Wall round the left, back and right of a compressor's electrical box; 1,500 a year, indoors. It carries 11 kg of switchgear and a door.

Datum: cabinet's front left floor corner; x right, y back, z up. Deck z 120, roof z 961. Outer faces: left x 1.5, back y 255, right x 478. The door's seal needs a track at y 22 round x 3–510.

Front (x, z): hinges M4 12.5, 201/221/659.5/679.5; fascia M5 11.5/498.5, 772/950.

Left (y, z): panel M6 235, 200/880; gland M25 125, 580; switch 22.4 112, 717, with a lug 3 wide that reaches 12.6 up from its middle.

Back (x, z): plate standoffs 26/312, 238/822; glands M25 115, 165 and 160, 150, M16 280, 900; grommet 20 168, 860; partition M6 197, 200/880; fan 120 85, 898, screws ±52.5.

Right (y, z): latch tongues 16 × 3 33.5, 170/710, reaching 35 from pivots at x 457 and swinging up to open; fixed tongues 30 × 3 35, 242/642; switch key 16 × 3 44, 374, screws M4 34/54, 393.

Welded on: the box's floor and ceiling, the cross-piece between door and fascia, a switch bracket, and four M6 earth studs: inside the left wall (y, z) 90, 260, 175, 305 and 110, 900, and outside the back (x, z) 165, 935.

Most of the box's contents hang on this wall or pass through it, so I make it one strip of 1.5 mm DC01, laser cut, bent and, once the other parts are welded on, powder coated with the earth studs masked. The hole pattern is then cut in one pass, and no seam runs up a corner.

Both front edges end in flanges at y 22 for the door's seal. The left one turns inward and the right one outward to x 510, because the seal's track runs 32 mm past the right wall. From x 478, y 62 the wall slants back to x 330, y 255.

Threads in 1.5 mm sheet would strip, so the fascia and left panel holes are sized for clinch nuts. The latch slots are 7 × 56 mm, because the tongues swing in. The switch's screw holes are slots with 4 mm of setting. In front of the fan I cut eleven slots 7 mm high: air passes, a finger does not.

CAD program (CadQuery, mm):

```python
"""Box wall."""

import math
import cadquery as cq

CLEARANCE = {4: 4.5, 5: 5.5, 6: 6.6, 8: 9, 10: 11}
PANEL_HOLE = 7  # ISO 273 coarse, for the panels' M6 screws
GLAND_HOLE = {16: 16.5, 25: 25.5}  # for metric cable glands
BUTTON_HOLE = 22.4
BUTTON_NOTCH = (3.2, 24.1)
CLINCH = {5: (6.4, 8.7, 2), 6: (8.7, 11, 4)}  # clinch nut: hole, body, height
SHEET, BASE_SHEET = 1.5, 3
DECK, EAVES = 120, 961  # top of the base, underside of the roof
FLANGE = 25
LEFT_LIP_Y = (235, 625)
TONGUE_Z = (120, 520)
TONGUE_W = 30
TONGUE_Y = 33.5
SERVICE_AT = cq.Vector(512, 0, 122)  # lower left corner of the service panel, right of the door; it carries the fixed tongues and the switch key
DOOR_X = (3, 510)
FASCIA_SCREWS = [(x, z) for x in (11.5, 498.5) for z in (772, 950)]
HINGE_AXIS = (8, 3)
HINGE_Z = (211, 669.5)
HINGE_TAPS = [(4.5, -10), (4.5, 10)]
HINGE_SCREWS = [(HINGE_AXIS[0] + u, z + v) for z in HINGE_Z for u, v in HINGE_TAPS]
LOCK_Z = (170, 710)
DOOR_GRIP = 32
CAM_SLOT, CAM_SLOT_RISE = (7, 56), 8  # in the box's wall
BOX_FRONT, BOX_BACK = 22, 255  # electrical box
BOX_RIGHT, BOX_KNEE, BOX_CORNER = 478, 62, 330  # its right wall runs in at a slant
BOX_GLANDS = [(115, 165), (160, 150)]  # signals, motor: x and z
FAN_GLAND = (280, 900)
BOX_FAN = cq.Vector(85, BOX_BACK, 898)
BOX_FAN_SIZE = (120, 38)
BOX_FAN_SCREW = 52.5
BOX_GROMMET = (168, 860)
AIR_SLOT, AIR_SLOT_PITCH = 7, 10  # in the box's grilles: no finger passes
MAIN_SWITCH = cq.Vector(SHEET, 112, 717)
SWITCH_SCREWS = [(-10, -33), (10, -33)]
SWITCH_SETTING = 4
PANEL_SWITCH = cq.Vector(BOX_RIGHT - SHEET, 44, 360)  # on the box's wall, head down; the service panel's key forces its contacts open as it leaves
SWITCH_KEY = (16, 3)
KEY_AT = 14
PLATE_SCREWS = [(x, z) for x in (26, 312) for z in (238, 822)]
PARTITION_SCREW_X = 197
PARTITION_SCREW_Z = (200, 880)
GROMMET = 20
LEFT_SCREW_Z, LEFT_SCREW_Y = (200, 880), LEFT_LIP_Y[0]
SUPPLY_GLAND = (125, 580)  # in the left wall: y and z


def fold(path, start, end, t=SHEET):
    """A folded sheet, upright: the metal lies left of the path, and each bend has an inside radius of t."""
    points = [cq.Vector(*p) for p in path]
    ways = [(b - a).normalized() for a, b in zip(points, points[1:])]
    lefts = [cq.Vector(-w.y, w.x) for w in ways]
    mitres = [lefts[0], *((a + b) * (1 / (1 + a.dot(b))) for a, b in zip(lefts, lefts[1:])), lefts[-1]]
    others = [p + m * t for p, m in zip(points, mitres)]
    sheet = cq.Workplane("XY", origin=(0, 0, start)).polyline(points + others[::-1]).close().extrude(end - start)
    middle = (start + end) / 2
    for k in range(1, len(points) - 1):
        outer, inner = (points[k], others[k]) if ways[k - 1].cross(ways[k]).z > 0 else (others[k], points[k])
        for corner, r in ((inner, t), (outer, 2 * t)):
            sheet = sheet.edges(cq.selectors.NearestToPointSelector((corner.x, corner.y, middle))).fillet(r)
    return sheet


wall = fold([(DOOR_X[1], BOX_FRONT + SHEET), (BOX_RIGHT, BOX_FRONT + SHEET), (BOX_RIGHT, BOX_KNEE), (BOX_CORNER, BOX_BACK), (SHEET, BOX_BACK), (SHEET, BOX_FRONT), (FLANGE, BOX_FRONT)], DECK, EAVES)

# each plane lies on one side of its sheet and faces through it
front = cq.Workplane("XZ", origin=(0, BOX_FRONT + SHEET, 0))
right = cq.Workplane("YZ", origin=(BOX_RIGHT - SHEET, 0, 0))
left = cq.Workplane("YZ", origin=(SHEET, 0, 0))
back = cq.Workplane("XZ", origin=(0, BOX_BACK, 0))

wall = wall.cut(front.pushPoints(FASCIA_SCREWS).circle(CLINCH[5][0] / 2).extrude(SHEET))
wall = wall.cut(front.pushPoints(HINGE_SCREWS).circle(CLEARANCE[4] / 2).extrude(SHEET))

wall = wall.cut(right.pushPoints([(DOOR_GRIP + CAM_SLOT[0] / 2, z + CAM_SLOT_RISE) for z in LOCK_Z]).rect(*CAM_SLOT).extrude(SHEET))  # the lock cams turn into these
wall = wall.cut(right.pushPoints([(TONGUE_Y + BASE_SHEET / 2, SERVICE_AT.z + z + 1) for z in TONGUE_Z]).rect(BASE_SHEET + 1.5, TONGUE_W + 2).extrude(SHEET))
wall = wall.cut(right.pushPoints([(PANEL_SWITCH.y, PANEL_SWITCH.z + KEY_AT)]).rect(*(side + SWITCH_SETTING for side in SWITCH_KEY)).extrude(SHEET))
wall = wall.cut(right.pushPoints([(PANEL_SWITCH.y + u, PANEL_SWITCH.z - v) for u, v in SWITCH_SCREWS]).slot2D(SWITCH_SETTING + CLEARANCE[4], CLEARANCE[4], 90).extrude(SHEET))

wall = wall.cut(left.pushPoints([(LEFT_SCREW_Y, z) for z in LEFT_SCREW_Z]).circle(CLINCH[6][0] / 2).extrude(SHEET))
wall = wall.cut(left.pushPoints([SUPPLY_GLAND]).circle(GLAND_HOLE[25] / 2).extrude(SHEET))
notch_width, notch_over = BUTTON_NOTCH
notch_height = notch_over - BUTTON_HOLE / 2
wall = wall.cut(left.pushPoints([(MAIN_SWITCH.y, MAIN_SWITCH.z)]).circle(BUTTON_HOLE / 2).extrude(SHEET))
wall = wall.cut(left.pushPoints([(MAIN_SWITCH.y, MAIN_SWITCH.z + notch_height / 2)]).rect(notch_width, notch_height).extrude(SHEET))

for k in range(-5, 6):  # grille before the box fan
    z = k * AIR_SLOT_PITCH
    chord = 2 * math.floor(math.sqrt((BOX_FAN_SIZE[0] / 2 - 2) ** 2 - z**2))
    wall = wall.cut(back.pushPoints([(BOX_FAN.x, BOX_FAN.z + z)]).rect(chord, AIR_SLOT).extrude(SHEET).edges("|Y").fillet(3))
wall = wall.cut(back.center(BOX_FAN.x, BOX_FAN.z).rarray(2 * BOX_FAN_SCREW, 2 * BOX_FAN_SCREW, 2, 2).circle(CLEARANCE[4] / 2).extrude(SHEET))
for places, d in ((PLATE_SCREWS, CLINCH[6][0]), (BOX_GLANDS, GLAND_HOLE[25]), ([FAN_GLAND], GLAND_HOLE[16]), ([BOX_GROMMET], GROMMET), ([(PARTITION_SCREW_X, z) for z in PARTITION_SCREW_Z], PANEL_HOLE)):
    wall = wall.cut(back.pushPoints(places).circle(d / 2).extrude(SHEET))

result = wall
```
